This tray is the base and front of a plug-in mains power module, 82 x 40.5 x 250 mm. Positions are x right, y back, z up from its lower left front corner. The front carries a C14 inlet (cut-out 20 x 27.5 at x 13, z 17.8), a 40 mm fan behind it (centre x 50, z 20.25, y 2 to 30) and a lamp (4.4 hole, x 75.3, z 33.7). A board sits 5 up on six 4.2 mm spacers. A latch lever pivots at x 4.5, y 26.5 on a surface at z 38, and its tooth passes the left side at y 8.5 to 18, z 32.7 to 33.7. A separate cover forms top, right side and rear. Its underside is at z 39.7, and it takes M3 screws from above and from the right. A handle pulls the front with 80 N through a 1.2 mm steel plate that lies behind it, at y 0.8 to 2. The 3.3 mm tails of the handle's two posts pass the front at x 34, z 4.25 and 36.25, and the inlet's barbs catch behind the same plate. The latch's spring sits on the left wall at y 46.5, z 32.5, and an M3 earth stud in the floor at x 19, y 29. We need 20,000 a year.

One piece of 0.8 mm galvanised DX51D from a progressive die makes floor, front, left wall and a 15 mm right flange. Inside bends are 0.8, and relief gaps keep the folds apart, so no corner needs welding.

The fan is 40 high and the space between the sheets 38.9, so the floor has a window for it. The front is its guard: a ring of 24.6 mm on four spokes, with gaps of 6 to 7 mm that keep fingers out. The 10.2 mm hole in the ring's middle lies over the fan's hub, which is 23 mm across and stands still.

The window cuts away most of the front's fold at the floor. To carry the 80 N, the front also has a return 12 mm deep at its right edge and a tab at its top, both screwed to the cover. A 4 mm ledge on the left wall laps under the cover.

Screw holes are drawn into collars 1 mm high. With the sheet that is 1.8 mm of M3 thread, 3.6 turns, where bare sheet gives 1.6. The latch pivot gets its own shelf, folded from the left wall at z 38.

The model, in CadQuery:

```python
"""Tray."""

import cadquery as cq

W, H, L = 82, 40.5, 250
T, R = 0.8, 0.8  # sheet and inside bend radius
BEND = R + T
RIM = H - T  # the cover lies on it
TRAY_L = L - T - 0.1  # the walls' ends back the cover's rear wall
RELIEF, RELIEF_PAST = 1, 0.6
CORNER = BEND + RELIEF_PAST
FACE_X = (1.1, W - T - BEND)
RETURN_Z, RETURN_L = (1, 38.8), 12  # the face's right edge, folded back
FACE_TAB_X, FACE_TAB_L, FACE_SCREW = (16.4, 27.5), 10.5, (22, 6.2)
BROW_X = FACE_TAB_X[1] + RELIEF  # from here on the face rises in front of the cover
TAB_W, TAB_L, TAB_SCREW_X, TAB_Y = 9, 8.5, 4.5, (99, 239)
LEDGE_W, LEDGE_Y = 4, (55, TAB_Y[1] + TAB_W / 2)  # the left wall laps under the cover
FLANGE_Y0, FLANGE_H = RETURN_L + RELIEF, 15  # lap under the cover's side
SIDE_SCREW_Y, SIDE_SCREW_Z = (7, 95, 238), 11  # the middle screw stands clear of a live card on the board
M3, M3_CLEAR, COLLAR_H = 3, 3.4, 1  # drawn collars give the case screws 3.6 turns
CSK_ANGLE = 120
PLATE_T = 1.2
PANEL = T + PLATE_T
FAN_L = 28
FAN_PITCH = 32
FAN_FLANGE = 4
FAN_X, FAN_Z = 50, H / 2
FAN_ROWS = (FAN_Z - FAN_PITCH / 2, FAN_Z + FAN_PITCH / 2)
POST_X, FAN_SCREW_X = FAN_X - FAN_PITCH / 2, FAN_X + FAN_PITCH / 2
FAN_CSK, FAN_CSK_HOLE = 6.2, 4.2
FAN_BACK, FAN_GAP = PANEL + FAN_L, 0.5
FAN_REAR = FAN_BACK + FAN_GAP
NOTCH_LOBE = (PANEL + FAN_FLANGE + FAN_GAP, FAN_BACK - FAN_FLANGE - FAN_GAP)
WINDOW_X, WINDOW_WAIST, WINDOW_Y, LIP_Z = (FAN_X - 19.4, FAN_X + 19.4), 18.4, 2.5, 0.1  # the fan fills a window in the floor too
GUARD_RING, GUARD_EYE = 24.6, 10.2
GUARD_SIDE = [(7.2, 18.3), (11, 14.5), (11, 12.3)]
INLET_X, INLET_Z = 13, 17.8
INLET_CUT = (20, 27.5)
BARB_WAY = (9, 28.9)
LAMP_X = 75.3
LAMP_Z = 33.7
LAMP_HOLE = 4.4
PIVOT = (TAB_SCREW_X, 26.5)
BUSH_L = 1.2
BUSH_HEAD = (7, 0.5)
BUSH_SHANK = 4
SHELF = RIM - BUSH_HEAD[1] - BUSH_L
LEVER_T = 1
LEVER_Z = SHELF + 0.1
GATE_X, GATE_Z = 3.4, LEVER_Z - 0.2  # the lever's slot in the face
TOOTH_Y = (8.5, 18)
TOOTH_Z = 32.7
TOOTH_WINDOW = (TOOTH_Y[0] - 1.6, TOOTH_Y[1] + 0.6, TOOTH_Z - 0.8, TOOTH_Z + LEVER_T + 0.8)
SPRING_Y = 46.5
SPRING_Z = 32.5
SEAT_HOLE = 2.4
SEAT_H = 0.8
MOUNTS = [(8, 58), (73.5, 41), (8, 158), (73.5, 203), (13, 241), (73.5, 241)]
STANDOFF_D = 4.2
EARTH = (19, 29)


def front(y):
    """A plane at depth y with axes x and z; it faces forward, to -y."""
    return cq.Plane.XZ((0, y, 0))


def span(plane, u0, u1, v0, v1, depth=T):
    return (
        cq.Workplane(plane)
        .center((u0 + u1) / 2, (v0 + v1) / 2)
        .rect(abs(u1 - u0), abs(v1 - v0))
        .extrude(depth)
    )


def folded(plane, width, *points, t=T, r=R):
    """A strip of folded sheet whose middle follows the points."""
    a, b, c = (cq.Vector(*p) for p in points)
    u, v = (a - b).normalized(), (c - b).normalized()
    inner, outer = b + (u + v) * (t / 2), b - (u + v) * (t / 2)
    outline = [
        a - v * (t / 2),
        outer + u * (r + t),
        outer + v * (r + t),
        c - u * (t / 2),
        c + u * (t / 2),
        inner + v * r,
        inner + u * r,
        a + v * (t / 2),
    ]
    p = [(q.x, q.y) for q in outline]
    return (
        cq.Workplane(plane)
        .moveTo(*p[0])
        .lineTo(*p[1])
        .tangentArcPoint(p[2], relative=False)
        .lineTo(*p[3])
        .lineTo(*p[4])
        .lineTo(*p[5])
        .tangentArcPoint(p[6], relative=False)
        .lineTo(*p[7])
        .close()
        .extrude(width)
    )


def collar(body, at, out, hole=M3, high=COLLAR_H, t=T):
    """A collar drawn from the sheet, which lies behind the point."""
    plane = cq.Plane(origin=at, normal=out)
    boss = cq.Workplane(plane).circle((hole + t) / 2).extrude(high)
    bore = cq.Workplane(plane).circle(hole / 2).extrude(max(high, t), both=True)
    return body.union(boss).cut(bore)


def guard_opening():
    x, z = GUARD_SIDE[-1]
    plane = cq.Plane.XZ((FAN_X, T, FAN_Z))
    outline = [(0, z - x), *GUARD_SIDE[::-1], *[(-u, v) for u, v in GUARD_SIDE]]
    ring = cq.Workplane(plane).circle(GUARD_RING / 2).extrude(T)
    return cq.Workplane(plane).polyline(outline).close().extrude(T).cut(ring)


def floor_window():
    return (
        span("XY", FAN_X - WINDOW_WAIST / 2, FAN_X + WINDOW_WAIST / 2, 0, FAN_REAR, CORNER)
        .union(span("XY", *WINDOW_X, 0, NOTCH_LOBE[0], CORNER))
        .union(span("XY", *WINDOW_X, NOTCH_LOBE[1], FAN_REAR, CORNER))
    )


SHELF_Y = (PIVOT[1] - TAB_W / 2, PIVOT[1] + TAB_W / 2)

m, lap = T / 2, W - 1.5 * T
tray = (
    folded(front(TRAY_L), TRAY_L - CORNER, (m, RIM), (m, m), (W / 2, m))
    .union(folded(front(TRAY_L), TRAY_L - FLANGE_Y0, (W / 2, m), (lap, m), (lap, FLANGE_H)))
    .union(folded(cq.Plane.YZ((CORNER, 0, 0)), W - T - 2 * CORNER, (m, RIM), (m, m), (FLANGE_Y0, m)))
    .cut(floor_window())
    .cut(span("XY", WINDOW_X[0], W, 0, WINDOW_Y, CORNER))
)

# Face
tray = (
    tray.union(span(front(T), FACE_X[0], CORNER, CORNER, RIM))
    .union(span(front(T), WINDOW_X[0] + RELIEF, FACE_X[1], LIP_Z, RIM))
    .union(span(front(T), BROW_X, FACE_X[1], RIM, H))
    .union(
        folded(
            cq.Plane.XY((0, 0, RETURN_Z[0])),
            RETURN_Z[1] - RETURN_Z[0],
            (FACE_X[1] - T, m),
            (lap, m),
            (lap, RETURN_L),
        )
    )
)
inlet = cq.Workplane(front(T)).center(INLET_X, INLET_Z).rect(*INLET_CUT).extrude(T).edges("|Y").fillet(0.3)
tray = (
    tray.cut(span(front(T), GATE_X, FACE_TAB_X[0], GATE_Z, RIM))
    .cut(span(front(T), FACE_TAB_X[0], BROW_X, RIM - BEND, RIM))
    .cut(inlet)
    .cut(cq.Workplane(front(T)).center(INLET_X, INLET_Z).rect(*BARB_WAY).extrude(T))
    .cut(cq.Workplane(front(T)).center(LAMP_X, LAMP_Z).circle(LAMP_HOLE / 2).extrude(T))
    .cut(cq.Workplane(front(T)).pushPoints([(POST_X, z) for z in FAN_ROWS]).circle(M3_CLEAR / 2).extrude(T))
    .cut(cq.Workplane(front(T)).center(FAN_X, FAN_Z).circle(GUARD_EYE / 2).extrude(T))
)
for angle in (0, 90, 180, 270):
    tray = tray.cut(guard_opening().rotate((FAN_X, 0, FAN_Z), (FAN_X, 1, FAN_Z), angle))
tray = (
    tray.copyWorkplane(cq.Workplane(front(0)))
    .pushPoints([(FAN_SCREW_X, z) for z in FAN_ROWS])
    .cskHole(FAN_CSK_HOLE, FAN_CSK, CSK_ANGLE, T)
)
tray = tray.union(
    folded(
        cq.Plane.YZ((FACE_TAB_X[0], 0, 0)),
        FACE_TAB_X[1] - FACE_TAB_X[0],
        (m, RIM - 2 * BEND),
        (m, RIM - m),
        (FACE_TAB_L, RIM - m),
    )
)

# Left wall
tray = (
    tray.union(span("YZ", 0, CORNER, CORNER, RIM))
    .cut(span("YZ", *TOOTH_WINDOW))
    .cut(span("YZ", SHELF_Y[0] - RELIEF, SHELF_Y[1] + RELIEF, SHELF - CORNER, RIM))
    .cut(span("YZ", LEDGE_Y[0] - RELIEF, L, RIM - CORNER, RIM))
)
for (y0, y1), z, reach in ((SHELF_Y, SHELF, TAB_L), (LEDGE_Y, RIM, LEDGE_W)):
    tray = tray.union(folded(front(y1), y1 - y0, (m, z - CORNER), (m, z - m), (reach, z - m)))
for y in TAB_Y:
    tray = tray.union(span(cq.Plane.XY((0, 0, RIM)), LEDGE_W, TAB_L, y - TAB_W / 2, y + TAB_W / 2, -T))

# Collars tapped M3, the spring's seat, and holes for the clinched parts
tray = tray.cut(cq.Workplane("XY", origin=(*PIVOT, SHELF)).circle(BUSH_SHANK / 2).extrude(-T))
for x, y in [FACE_SCREW, *[(TAB_SCREW_X, y) for y in TAB_Y]]:
    tray = collar(tray, (x, y, RIM - T), (0, 0, -1))
for y in SIDE_SCREW_Y:
    tray = collar(tray, (W - 2 * T, y, SIDE_SCREW_Z), (-1, 0, 0))
tray = collar(tray, (T, SPRING_Y, SPRING_Z), (1, 0, 0), SEAT_HOLE, SEAT_H)
tray = tray.cut(cq.Workplane("XY").pushPoints(MOUNTS).circle(STANDOFF_D / 2).extrude(T)).cut(
    cq.Workplane("XY").center(*EARTH).circle(M3 / 2).extrude(T)
)

result = tray
```
